- Locates a 7-inch touch display behind the window of a moulded housing and backs it up against finger pressure.
- The display is 165 x 100 mm and weighs 0.26 kg (2.6 N). Its face slopes 32 degrees from level. A circuit board, 126 x 72 mm and 9 mm deep, stands out from the middle of its back, and a cable plugs into that.
- Datum: the centre of the display's flat back.
- The housing offers four bosses with level feet that face down, for 3.5 mm screws driven from below. All are at x = ±91 mm. Two are 17.8 mm forward of the datum and 18.0 mm below it, two are 33.0 mm behind it and 13.8 mm above.
- Taps on the glass are about 1 N.
- Dry interior of a mains instrument.
- Quantity: 1,500 a year.

The display slopes but its screws go in vertically, so the bracket has to change direction by 32 degrees. Sheet steel does that with four short bends. The loads are only a few newtons, and 1 mm galvanised sheet carries them without a dedicated tool.

The main part is a flat frame, 164 x 96 mm, that lies against the display's back. Its window measures 126.6 x 72.6 mm and fits round the circuit board with 0.3 mm on each side. That locates the display in both directions without extra pins, and leaves the connector free.

At the sides, four ears 12 mm wide are bent level to meet the boss feet. Each has a 4 mm hole, 11 mm behind the bend. The screw head therefore lies on flat metal and the hole isn't drawn out of round in bending. The ears stand outside the display's width, so the bosses can come down beside it.

The part in CadQuery (millimetres):

```python
"""Display bracket, placed as in the instrument: y runs to the rear and z up.

The datum, the centre of the display's flat back, is at (0, -127.4, 177.3).
"""

import math
import cadquery as cq


def sin(a): return math.sin(math.radians(a))


def cos(a): return math.cos(math.radians(a))


def tan(a): return math.tan(math.radians(a))


def both(*spots): return [(s * x, y) for x, y in spots for s in (1, -1)]


WALL = 2.8
PEAK_Y = -76.5
PEAK_Z = 219.5
FACE_SLOPE = 32
FACE = cq.Plane((0, PEAK_Y, PEAK_Z), (1, 0, 0), (0, -sin(FACE_SLOPE), cos(FACE_SLOPE)))
DISPLAY_T = 6
THIN = 1
EARS, EAR_X, EAR_REACH = (-34, 26), 91, 11  # the display bracket's
BACK_OF_DISPLAY = cq.Plane(FACE.toWorldCoords((0, -65.5, -WALL - DISPLAY_T)), FACE.xDir, FACE.zDir)


def ear(x, s):
    """Ear THIN thick, bent level from the display's back with an inner radius of THIN, with its screw hole."""
    root_top, knee_top, knee_bottom, root_bottom = (
        BACK_OF_DISPLAY.toWorldCoords(p)
        for p in (
            (x, s - 4, 0),
            (x, s, 0),
            (x, s - THIN * tan(FACE_SLOPE / 2), -THIN),
            (x, s - 4, -THIN),
        )
    )
    spot = knee_top + cq.Vector(0, EAR_REACH, 0)
    end = spot.y + 5.5
    hole = cq.Workplane("XY", origin=spot.toTuple()).circle(2).extrude(-3)
    return (
        cq.Workplane("YZ", origin=(x - 6, 0, 0))
        .polyline([
            (root_top.y, root_top.z),
            (knee_top.y, knee_top.z),
            (end, knee_top.z),
            (end, knee_bottom.z),
            (knee_bottom.y, knee_bottom.z),
            (root_bottom.y, root_bottom.z),
        ])
        .close()
        .extrude(12)
        .edges(cq.selectors.NearestToPointSelector(knee_bottom.toTuple()))
        .fillet(THIN)
        .edges(cq.selectors.NearestToPointSelector(knee_top.toTuple()))
        .fillet(2 * THIN)
        .cut(hole)
    )


DISPLAY, DISPLAY_BOARD = (165, 100), (126, 72, 9)

tabs = (
    cq.Workplane(BACK_OF_DISPLAY)
    .pushPoints([(0, s - 7) for s in EARS])
    .rect(2 * EAR_X + 12, 8)
    .extrude(-THIN)
)

# locates the display
window = (
    cq.Workplane(BACK_OF_DISPLAY)
    .placeSketch(cq.Sketch().rect(DISPLAY_BOARD[0] + 0.6, DISPLAY_BOARD[1] + 0.6).vertices().fillet(0.5))
    .extrude(-THIN)
)

bracket = (
    cq.Workplane(BACK_OF_DISPLAY)
    .center(0, -2)
    .rect(2 * EAR_X - 18, DISPLAY[1] - 4)
    .extrude(-THIN)
    .union(tabs)
    .cut(window)
)
for x, s in both(*[(EAR_X, s) for s in EARS]):
    bracket = bracket.union(ear(x, s))

result = bracket
```
